The shelf lifts one slice of bread in a toaster, and there are two per toaster, 200,000 a year. Positions are with the shelf up, x to the rear, y from the slot's middle and z from the worktop. It is fixed to a 1.52 mm carriage plate whose rear face is at x = -66, with holes of 1.6 x 4.2 mm at z = 98 and 105. It moves 65 mm down through 2 mm wide slots in walls at x = -61 and 82; those slots run from z = 28.5 to 111. Guard wires of 1.6 mm stand 20 mm apart from x = -59.5 to 80.5, on both sides of the slice, and swing in towards it. Slices are 12 to 25 mm thick and may reach x = 77. A thin one should stand at z = 110, centred. If bread jams, a spring pushes the shelf up against it with 4.6 N. It works between glowing heaters.

Only a thin blade can pass a 2 mm slot, so the shelf is an upright strip of 1.21 mm ferritic stainless, which needs no coating in the heat. It is 7.5 mm high, and 11 mm at the plate. With 4.6 N at the slice's far end, the 7.5 mm section sees 4.6 x 135 / 11.4 = 54 MPa, well within the steel.

Seven fingers bend out to alternate sides, rising at 35° from level. Together they form a V that centres the slice's foot. Their tips reach 12.5 mm from the middle, so a 25 mm slice still stands on them. Each is 8 mm wide and centred between two guard wires, with 5.2 mm free on either side as the guards swing in. The front wall's slot needs side branches to let the fingers in at assembly.

Two 4 mm tenons go through the plate and are riveted over. The blade and its fingers come from a progressive die.

CAD program (FreeCAD, mm):

```python
"""Shelf. An upright blade whose fingers reach between the guards' legs, and form a V that centres the slice's foot."""

import FreeCAD as App
import Part
from FreeCAD import Vector
from math import cos, radians, sin

SLOT_X = 10.5
TOAST_T = 12
THICK = 1.52
SHELF_T = 1.21
CHAMBER_L = 143
FRONT, REAR = SLOT_X - CHAMBER_L / 2, SLOT_X + CHAMBER_L / 2
GUARD_PITCH = 20
SHELF_Z = 110
SHELF_EDGE = 107
SHELF_H = 11
SHELF_TENON = 4
FINGER = 12.5
FINGER_ANGLE = 55
SHELF_TENON_Z = (SHELF_EDGE - SHELF_H + SHELF_TENON / 2, SHELF_EDGE - SHELF_TENON / 2)
FINGER_SIN, FINGER_COS = sin(radians(FINGER_ANGLE)), cos(radians(FINGER_ANGLE))
FINGER_Z = SHELF_Z - (2 * SHELF_T + (TOAST_T / 2 - 1.5 * SHELF_T) * FINGER_COS) / FINGER_SIN  # their roots, with the slice's edges at SHELF_Z
PLATE_X = FRONT - 5
BOTH = (-1, 1)


def finger(x, s, width, leg, t, lead):
    """A bend towards s * Y and the leg after it. It starts `lead` below the bend, in the blade's edge."""

    def bend(r, angle):
        return Vector(x - width / 2, s * (1.5 * t - r * cos(radians(angle))), FINGER_Z + r * sin(radians(angle)))

    def tip(r):
        return bend(r, FINGER_ANGLE) + Vector(0, s * leg * FINGER_SIN, leg * FINGER_COS)

    inner = Part.Arc(bend(t, 0), bend(t, FINGER_ANGLE / 2), bend(t, FINGER_ANGLE)).toShape()
    outer = Part.Arc(bend(2 * t, FINGER_ANGLE), bend(2 * t, FINGER_ANGLE / 2), bend(2 * t, 0)).toShape()
    down = Vector(0, 0, -lead)
    end = Part.makePolygon([bend(t, FINGER_ANGLE), tip(t), tip(2 * t), bend(2 * t, FINGER_ANGLE)])
    root = Part.makePolygon([bend(2 * t, 0), bend(2 * t, 0) + down, bend(t, 0) + down, bend(t, 0)])
    profile = Part.Wire([inner] + end.Edges + [outer] + root.Edges)
    return Part.Face(profile).extrude(Vector(width, 0, 0))


def centred_box(x, z, length, t, width):
    """A box centred on (x, 0, z)."""
    return Part.makeBox(length, t, width, Vector(x - length / 2, -t / 2, z - width / 2))


def tenon(x, way, z, t, width, riveted):
    """A tenon from x through the cross plate: with its riveted head, or with the tail that makes the head."""
    far, head = x + way * THICK, 0.7
    tail = 0 if riveted else head * (t + 1) * (width + 1) / (t * width)
    length = THICK + tail
    body = centred_box(x + way * length / 2, z, length, t, width)
    if riveted:
        body = body.fuse(centred_box(far + way * head / 2, z, head, t + 1, width + 1))
    return body


riveted = True

t, low, relief = SHELF_T, SHELF_EDGE - SHELF_H, 0.6
leg = (FINGER - 1.5 * t + t * FINGER_COS) / FINGER_SIN
top, end, corner = FINGER_Z - relief, REAR + 5, 2.5

outline = [
    (PLATE_X, low),
    (end - corner, low),
    (end, low + corner),
    (end, top - corner),
    (end - corner, top),
    (FRONT + 3, top),
    (FRONT + 3, SHELF_EDGE),
    (PLATE_X, SHELF_EDGE),
    (PLATE_X, low),
]
blade = Part.Face(Part.makePolygon([Vector(x, -t / 2, z) for x, z in outline]))
result = blade.extrude(Vector(0, t, 0))
for k in range(-3, 4):
    result = result.fuse(finger(SLOT_X + k * GUARD_PITCH, BOTH[k % 2], 8, leg, t, relief))
for z in SHELF_TENON_Z:
    result = result.fuse(tenon(PLATE_X, -1, z, t, SHELF_TENON, riveted))
result = result.removeSplitter()
Part.show(result)
```
